- Leads the air from a robot vacuum's dust bin into the top of its suction fan, and holds the fan down.
- Datum: fan axis and the floor; y forward, toward the bin.
- Fan: 74 mm diameter, top at z 43.8 with a 30 mm inlet. On it lies a foam ring, 56 mm outside, 40 inside, 3.2 thick.
- Chassis: a wall round the fan ends at z 44, inner radius 37.2 mm, open toward the bin. Screw bosses at (±44, 39) and (18, -40.5), for 2.2 mm screws.
- Bin's seat: a face at y 49 with a notch 72 mm wide. The bin's gasket must also seal along its upper edge, between z 54 and 58.
- The robot's shell lies above at z 55, behind the bin's seat.
- 7000 Pa of suction inside. 200,000 a year.

With 11 mm between chassis wall and shell, the cover has to be a shallow cap. It is moulded in ABS with 1.8 mm walls, and its roof ends at z 54.6. That leaves about 9 mm of height for the air above the fan.

Its plan follows the chassis wall and is open toward the bin. Suction presses on about 5700 mm2 of roof, 5700 x 0.007 = 40 N, which pushes the cover onto its seat.

Three pegs under the roof, at 24 mm radius, stand in the middle of the foam ring and press it from 3.2 to 2.2 mm. The fan is held down softly and does not touch the cover. Its hum still reaches the chassis, and from there the cover screwed to it, because the fan stands on the chassis floor with nothing soft under it.

At the front an upright strip 70.8 mm wide closes the notch above the outlet and gives the bin's gasket its upper seat. Three ears take the screws.

The model, in build123d:

```python
"""Fan cover. The origin is the robot's middle, at the height of the floor; the fan's axis stands at (0, -116)."""

import math
from functools import cache
from build123d import *

DRAFT = 0.6  # degrees
SMALL_CLEAR = 2.5
TANK_Z = 57
WALL_TOP = 73.35
BIN_Y = (-64.7, -14)
FAN = (0, -116)
FAN_R = 37
FAN_TOP = 43.8
FAN_SCREWS = ((44, -77), (-44, -77), (18, -156.5))


def at(r, angle, centre=(0, 0)):
    return centre[0] + r * math.cos(math.radians(angle)), centre[1] + r * math.sin(math.radians(angle))


def disc(d, centre=(0, 0)):
    with BuildSketch() as outline:
        with Locations(centre):
            Circle(d / 2)
    return outline.face()


def polygon(*corners):
    """Corners (x, y), or (x, y, radius)."""
    area = sum(a[0] * b[1] - a[1] * b[0] for a, b in zip(corners, corners[1:] + corners[:1]))
    with BuildSketch() as outline:
        Polygon(*[c[:2] for c in corners[:: 1 if area > 0 else -1]], align=None)
        for x, y, r in (c for c in corners if len(c) > 2 and c[2]):
            fillet(outline.vertices().sort_by_distance((x, y, 0))[0], r)
    return outline.face()


def rect(x0, x1, y0, y1, r=0):
    return polygon((x0, y0, r), (x1, y0, r), (x1, y1, r), (x0, y1, r))


def shape(*parts, less=(), within=None):
    """One outline out of several."""
    with BuildSketch() as outline:
        for part in parts:
            add(part)
        for part in less:
            add(part, mode=Mode.SUBTRACT)
        if within:
            add(within, mode=Mode.INTERSECT)
    return outline.faces().sort_by(SortBy.AREA)[-1]


def lobe(a, ra, b, rb):
    """Two circles and the tangents between them."""
    way = math.degrees(math.atan2(b[1] - a[1], b[0] - a[0]))
    off = math.degrees(math.acos((ra - rb) / math.dist(a, b)))
    with BuildSketch() as outline:
        with BuildLine():
            ThreePointArc(at(ra, way + off, a), at(ra, way + 180, a), at(ra, way - off, a))
            Line(at(ra, way - off, a), at(rb, way - off, b))
            ThreePointArc(at(rb, way - off, b), at(rb, way, b), at(rb, way + off, b))
            Line(at(rb, way + off, b), at(ra, way + off, a))
        make_face()
    return outline.face()


def drafted(outline, z0, z1, draft=DRAFT, on="z"):
    """A prism that has the outline at z0 and narrows toward z1. Along "x" the outline is in y and z, along "y" in x and z."""
    z0, z1 = (-z0, -z1) if on == "y" else (z0, z1)
    solid = Solid.extrude(Pos(0, 0, z0) * outline, (0, 0, z1 - z0))
    if draft:
        sides = [f for f in solid.faces() if abs(f.normal_at().Z) < 0.5]
        solid = solid.draft(sides, Plane((0, 0, z0), z_dir=(0, 0, z1 - z0)), draft)
    return {"x": Plane.YZ, "y": Plane.XZ, "z": Plane.XY}[on].location * solid


def pad(outlines, z0, z1, draft=DRAFT, on="z", mode=Mode.ADD):
    add([drafted(o, z0, z1, draft, on) for o in (outlines if isinstance(outlines, list) else [outlines])], mode=mode)


def pocket(outlines, z0, z1, draft=DRAFT, on="z"):
    """A recess with its mouth at z0 and its floor at z1."""
    pad(outlines, z0, z1, draft, on, Mode.SUBTRACT)


def posts(points, d, z0, z1, draft=DRAFT, on="z"):
    pad([disc(d, p) for p in points], z0, z1, draft, on)


def holes(points, d, z0, z1, draft=0, on="z"):
    pocket([disc(d, p) for p in points], z0, z1, draft, on)


def block(x0, x1, y0, y1, z0, z1, mode=Mode.ADD):
    pad(rect(x0, x1, y0, y1), z0, z1, 0, mode=mode)


def fan_pocket(by):
    r = FAN_R + 0.15 + by
    return shape(disc(2 * r, FAN), rect(-r, r, FAN[1], BIN_Y[0] - 4))


@cache
def make_fan_cover():
    low, top = FAN_TOP + 0.2, TANK_Z - 2.4
    face = BIN_Y[0] - 2.3
    with BuildPart() as cover:
        pad(fan_pocket(1.8), low, top)
        pad([lobe(p, 2.9, (0.85 * p[0], FAN[1] + 0.85 * (p[1] - FAN[1])), 4) for p in FAN_SCREWS], low, low + 1.8, 0)
        pocket(shape(fan_pocket(0), rect(-30, 30, -80, face)), low, top - 1.8)
        block(-35.4, 35.4, BIN_Y[0] - 4.2, face - 1, top - 1.8, top)
        pad(rect(-35.4, 35.4, face - 1.5, face), top - 1.8, WALL_TOP - 6, 0.5)  # closes the notch above the outlet
        posts([at(24, a, FAN) for a in (30, 150, 270)], 3.2, top - 1.8, FAN_TOP + 2.2)  # press the fan down through its gasket
        holes(FAN_SCREWS, SMALL_CLEAR, low, low + 1.8)
    return cover.part


result = make_fan_cover()
```
